A screwdriver floats upward by up to 12 mm as it seats a screw. An inductive sensor has to switch at 10 mm of that travel; this part is its target, carried by the driver's bracket.

Datum: the M3 thread in the bracket's flat upright seat, x across, z up, distances measured out from the seat. The seat reaches from z = -5.5 to 5.5 and has an upright shoulder at x = -4. With the driver at rest, the middle of the sensor's active area is at z = 22.5, and its face is 3 mm out from the seat. The sensor reaches 3 mm on steel, of which 2.4 mm are assured, and at most 1.5 mm on aluminium.

Neighbours: a guide rail at x = 5; a 7 mm spring centred at x = -8.5, 3 mm out; a guide block's top at z = -5.5. Loads are negligible, but it must not turn. 200 a year.

The sensor sees steel at twice the distance of aluminium, so the target is DC01 sheet, laser-cut, tumbled and zinc plated.

Its top edge decides the switching point. The sensor's middle is 22.5 mm above the screw, and the driver rises 10 mm before it should switch, so the edge stands 12.5 mm above the hole. Sheet of 1.5 mm on the seat leaves a 1.5 mm gap to the sensor, inside the assured 2.4 mm with room for scatter.

The flag is 8 mm wide with the hole in the middle. One long edge rests against the seat's shoulder, so a single M3 screw holds it upright and it can't turn. The other edge stays 1 mm from the rail. Below the hole it runs on for 4.5 mm and ends 1 mm above the guide block. That makes a plain strip of 8 x 17 mm, with corners rounded to 1 mm and no fold to scatter the gap.

The part in build123d (millimetres):

```python
"""Float flag. The float sensor's steel target. It stands up from the bracket's shelf, behind the driver, and rises across the active face.
Drawn lying flat, with the screw's axis at the origin: y is the brief's z, z points out from the seat, and x is reversed."""

from build123d import *

CUT = Mode.SUBTRACT
CLEARANCE = {3: 3.4, 4: 4.5, 5: 5.5, 6: 6.6, 8: 9}
BIT_Y = 318
DRIVER_Z = 354
FLOAT_Y = 352
FLOAT_SENSOR = (-9.5, 379)
FLAT_SENSOR, FLOAT_EYE = (24, 8, 4.5), 4  # the middle of the float sensor's active face lies so far above its lower end
FLOAT_FLAG_W, FLOAT_FLAG_T, FLOAT_FLAG_TAIL = 8, 1.5, 4.5  # the tail is what lies below its screw
FLOAT_GAP, FLOAT_TRIP = 1.5, 10  # from flag to sensor, and the float's travel that brings the flag's edge to the active face's middle
SHELF_T = 11


def patch(x0, x1, y0, y1, radius=0, mode=Mode.ADD):
    with Locations(((x0 + x1) / 2, (y0 + y1) / 2)):
        if radius:
            RectangleRounded(abs(x1 - x0), abs(y1 - y0), radius, mode=mode)
        else:
            Rectangle(abs(x1 - x0), abs(y1 - y0), mode=mode)


def pierce(d, points):
    with Locations(*points):
        Circle(d / 2, mode=CUT)


FLOAT_FLAG_SEAT = FLOAT_Y - FLAT_SENSOR[2] - FLOAT_GAP - FLOAT_FLAG_T - BIT_Y
FLOAT_FLAG_SCREW = (FLOAT_SENSOR[0], FLOAT_FLAG_SEAT, -SHELF_T / 2)

eye = FLOAT_SENSOR[1] - FLAT_SENSOR[0] / 2 + FLOAT_EYE
edge = eye - FLOAT_TRIP - DRIVER_Z - FLOAT_FLAG_SCREW[2]
with BuildPart() as part:
    with BuildSketch():
        patch(-FLOAT_FLAG_W / 2, FLOAT_FLAG_W / 2, -FLOAT_FLAG_TAIL, edge, 1)
        pierce(CLEARANCE[3], [(0, 0)])
    extrude(amount=FLOAT_FLAG_T)

result = part.part
```
